This piece holds a customer's motor in line with the drive screw of a linear stage. It bolts to the end of a bed 150 wide and 30 high, which has five tapped M6 holes at 30 pitch, 15 above the underside; the screw's axis is 57 above that underside and may lie 0.5 off. Two motors must fit: one 86 square with a 73.025 pilot and four M5 on a 69.6 square, the other 57 square with a 38.1 pilot and four M4 on a 47.14 square. The larger motor's face must stand 12 from the bed's end, to suit its shaft. A 30 mm coupling reaches 7 past the bed's end. Its clamp screw lies 0.5 short of that end and 10.4 beside the axis, and is turned from above with a 3 mm hex key. Torque is 3 N m, indoors; 500 a year.

The motor face sets the thickness at 12 mm, and an 86 mm motor centred at 57 sets the top at 100 mm. I mill the plate from 6061-T6, with both pilots and patterns cut in one set-up so that they share a centre.

The larger pilot sits in a 73.1 mm recess, 3 deep. Its corners are opened to a 57.5 mm square, so the smaller motor drops onto the 9 mm floor, where a 38.15 mm bore centres it and lets the coupling through.

The bed screws have 7 mm holes, which give 0.5 mm of shift any way. Their 6.5 mm counterbores sink the M6 heads below the large motor's face. The lower M5 threads pass these counterbores with only 0.65 mm between, the price of two fixed patterns.

An 8 × 2 mm slot in the inner face gives the hex key its way down. The lower edge is 0.5 mm above the bed's underside with the plate in mid-position, and level with it at full shift down, so the stage still stands on its bed.

The model, in FreeCAD:

```python
"""Motor plate."""

import FreeCAD as App
import Part
from FreeCAD import Vector

MOTOR_34_M = 5
MOTOR_23_M = 4
EDGE = 0.3  # edge break
LEAD_IN = 0.5  # chamfer at the mouth of the smaller pilot's bore
BASE_W = 150
BASE_H = 30
CELL, CELLS = 30, 5
CELL_YS = [CELL * (k - CELLS // 2) for k in range(CELLS)]
PLATE_SCREWS = [(y, BASE_H / 2) for y in CELL_YS]
AXIS_Z = 57
PLATE_T = 12
MOTOR_PLATE_H = 100
PLATE_CORNER = 5
PLATE_LIFT = 0.5  # the stage is bolted down on its base, never on the plates
PLATE_CBORE_D = 11
PLATE_HOLE = 7  # ISO 273 coarse: each plate shifts 0.5 any way, to be centred on the screw before it is tightened
PLATE_CBORE_DEPTH = 6.5
PILOT_34, PATTERN_34 = 73.1, 69.6  # NEMA 34: spigot 73.025, four M5
PILOT_23, PATTERN_23 = 38.15, 47.14  # NEMA 23: spigot 38.1, four M4
FRAME_23, FRAME_23_R, RECESS_DEPTH = 57.5, 3.5, 3
NOTCH_W = 6.4  # the middle counterbore runs into the recess without a feather edge
KEY_SLOT_W, KEY_SLOT_DEPTH, KEY_SLOT_TOP = 8, 2, 96  # in the motor plate's inner face: the way of a hex key's short leg to the motor hub's screw


def grid(dx, dy, x=0, y=0):
    """The corners of a dx by dy rectangle about (x, y)."""
    return [(x + i * dx / 2, y + j * dy / 2) for i, j in ((-1, -1), (1, -1), (1, 1), (-1, 1))]


CLAMP_R = 10.4


def bore_tool(d, depth, lead_in=LEAD_IN):
    """A flat-bottomed bore with a chamfered mouth, down from z = 0."""
    bore = Part.makeCylinder(d / 2, depth - lead_in, Vector(0, 0, -depth))
    mouth = Part.makeCone(d / 2, d / 2 + lead_in, lead_in, Vector(0, 0, -lead_in))
    return bore.fuse(mouth)


def outline(x0, x1, y0, y1, upper=EDGE):
    """A rectangle with broken corners, clockwise; the upper two may be cut further."""
    return [(x0, y0 + EDGE), (x0, y1 - upper), (x0 + upper, y1), (x1 - upper, y1),
            (x1, y1 - upper), (x1, y0 + EDGE), (x1 - EDGE, y0), (x0 + EDGE, y0)]


def slab(corners, thickness):
    """A plate of that outline with the edges of both faces broken."""
    points = [Vector(x, y, 0) for x, y in corners[::-1]]
    plate = Part.Face(Part.makePolygon(points + points[:1])).extrude(Vector(0, 0, thickness))
    ends = [e for e in plate.Edges if e.BoundBox.ZLength < 1e-3]
    return plate.makeChamfer(EDGE, ends)


MOTOR_PLATE_OUTLINE = outline(-BASE_W / 2, BASE_W / 2, PLATE_LIFT, MOTOR_PLATE_H, PLATE_CORNER)


def plate_blank(corners):
    """An end plate with its fixing to the base: inner face at z = 0, the base's underside at y = 0."""
    plate = slab(corners, PLATE_T)
    for x, y in PLATE_SCREWS:
        plate = plate.cut(Part.makeCylinder(PLATE_HOLE / 2, PLATE_T, Vector(x, y, 0)))
        plate = plate.cut(Part.makeCylinder(PLATE_CBORE_D / 2, PLATE_CBORE_DEPTH,
                                            Vector(x, y, PLATE_T - PLATE_CBORE_DEPTH)))
    return plate


def motor_recess():
    """The NEMA 34 pilot, with its corners cleared for a NEMA 23 flange."""
    pilot = bore_tool(PILOT_34, RECESS_DEPTH, EDGE)
    pilot.rotate(Vector(0, 0, 0), Vector(0, 0, 1), -90)  # the seam falls in the notch
    pilot.translate(Vector(0, AXIS_Z, PLATE_T))
    frame = Part.makeBox(FRAME_23, FRAME_23, RECESS_DEPTH,
                         Vector(-FRAME_23 / 2, AXIS_Z - FRAME_23 / 2, PLATE_T - RECESS_DEPTH))
    uprights = [e for e in frame.Edges if e.BoundBox.ZLength > RECESS_DEPTH / 2]
    frame = frame.makeFillet(FRAME_23_R, uprights)
    notch = Part.makeBox(NOTCH_W, PLATE_CBORE_D, RECESS_DEPTH,
                         Vector(-NOTCH_W / 2, BASE_H / 2, PLATE_T - RECESS_DEPTH))
    return pilot.fuse(frame).fuse(notch).removeSplitter()


def key_slot():
    """It rises from the opening, over the motor hub's screw when that is turned upright."""
    r = KEY_SLOT_W / 2
    x0, x1 = CLAMP_R - r, CLAMP_R + r
    y0, y1 = AXIS_Z + r, KEY_SLOT_TOP - r
    slot = Part.Wire([
        Part.LineSegment(Vector(x1, y0, 0), Vector(x1, y1, 0)).toShape(),
        Part.Arc(Vector(x1, y1, 0), Vector(CLAMP_R, KEY_SLOT_TOP, 0), Vector(x0, y1, 0)).toShape(),
        Part.LineSegment(Vector(x0, y1, 0), Vector(x0, y0, 0)).toShape(),
        Part.Arc(Vector(x0, y0, 0), Vector(CLAMP_R, AXIS_Z, 0), Vector(x1, y0, 0)).toShape(),
    ])
    return Part.Face(slot).extrude(Vector(0, 0, KEY_SLOT_DEPTH))


floor = PLATE_T - RECESS_DEPTH
plate = plate_blank(MOTOR_PLATE_OUTLINE)
plate = plate.cut(motor_recess())
plate = plate.cut(bore_tool(PILOT_23, floor).translated(Vector(0, AXIS_Z, floor)))
for x, y in grid(PATTERN_23, PATTERN_23, 0, AXIS_Z):
    plate = plate.cut(bore_tool(MOTOR_23_M, floor, EDGE).translated(Vector(x, y, floor)))
for x, y in grid(PATTERN_34, PATTERN_34, 0, AXIS_Z):
    plate = plate.cut(bore_tool(MOTOR_34_M, PLATE_T, EDGE).translated(Vector(x, y, PLATE_T)))
plate = plate.cut(key_slot())

result = plate
Part.show(result)
```
